We need the shaft end that takes a hand crank's torque into a steel roll, 50 mm in diameter, and also carries that end of the roll. All distances run outward from the roll's end face.

The roll has a reamed 24 mm socket, 50 mm deep with a flat floor, an air space behind it and a mouth countersunk to 27 mm. A plain iron bush with a 22 mm bore supports the shaft from 0.25 to 51.25 mm. The crank's hub has a 16 mm square bore and sits from 152 to 197 mm; a set screw holds it.

The crank passes 26 Nm. The hand pushes with 155 N, centred 257 mm out. The roll loads the bush with 800 N. Turning is slow, with hand oiling. 600 pieces a year.

Torque has to cross two joints, and the shaft must run true between them. It is one C45 piece, 247 mm long, turned, milled and ground.

The shank is 24.045 mm in diameter and 50 mm long. Pressed onto the socket's floor, its 0.045 mm interference holds over 700 Nm at a friction of 0.12, so it needs no key. The rest is 21.94 mm, which leaves 0.06 mm of running clearance in the bush.

The last 45 mm is milled to a 15.94 mm square for the hub. Its diagonal would be 22.5 mm, so the turned diameter rounds the corners slightly.

Bending is greatest at the roll's end face, when the hand pushes up: at most 155 N × 257 mm + 800 N × 26 mm = 61 Nm, or 59 MPa. Torsion adds 12.5 MPa of shear there, and about 31 MPa in the square. Plain C45 carries both easily. Both ends have 1 mm chamfers, the inner one to help the shank into its socket.

The part in CadQuery (millimetres):

```python
"""Crank journal."""

import cadquery as cq

ROLL_L = 1000
SOCKET_D, SHANK_L, PRESS = 24, 50, 0.045  # the lathe takes 1000, so each journal is pressed home onto its socket's flat floor
JOURNAL_D = 22
PLAY = 0.06
CRANK_X = 652
HUB_L = 45
SQUARE = 16
CRANK_JOURNAL_L = CRANK_X + HUB_L - ROLL_L / 2

# The shank lies below z = 0, in the roll.
shaft = (
    cq.Workplane("XY", origin=(0, 0, -SHANK_L))
    .circle((SOCKET_D + PRESS) / 2)
    .extrude(SHANK_L)
    .faces(">Z")
    .workplane()
    .circle((JOURNAL_D - PLAY) / 2)
    .extrude(CRANK_JOURNAL_L)
    .faces("<Z or >Z")
    .edges()
    .chamfer(1)
)

around_square = (
    cq.Workplane("XY", origin=(0, 0, CRANK_JOURNAL_L))
    .circle(JOURNAL_D)
    .rect(SQUARE - PLAY, SQUARE - PLAY)
    .extrude(-HUB_L)
)

result = shaft.cut(around_square)
```
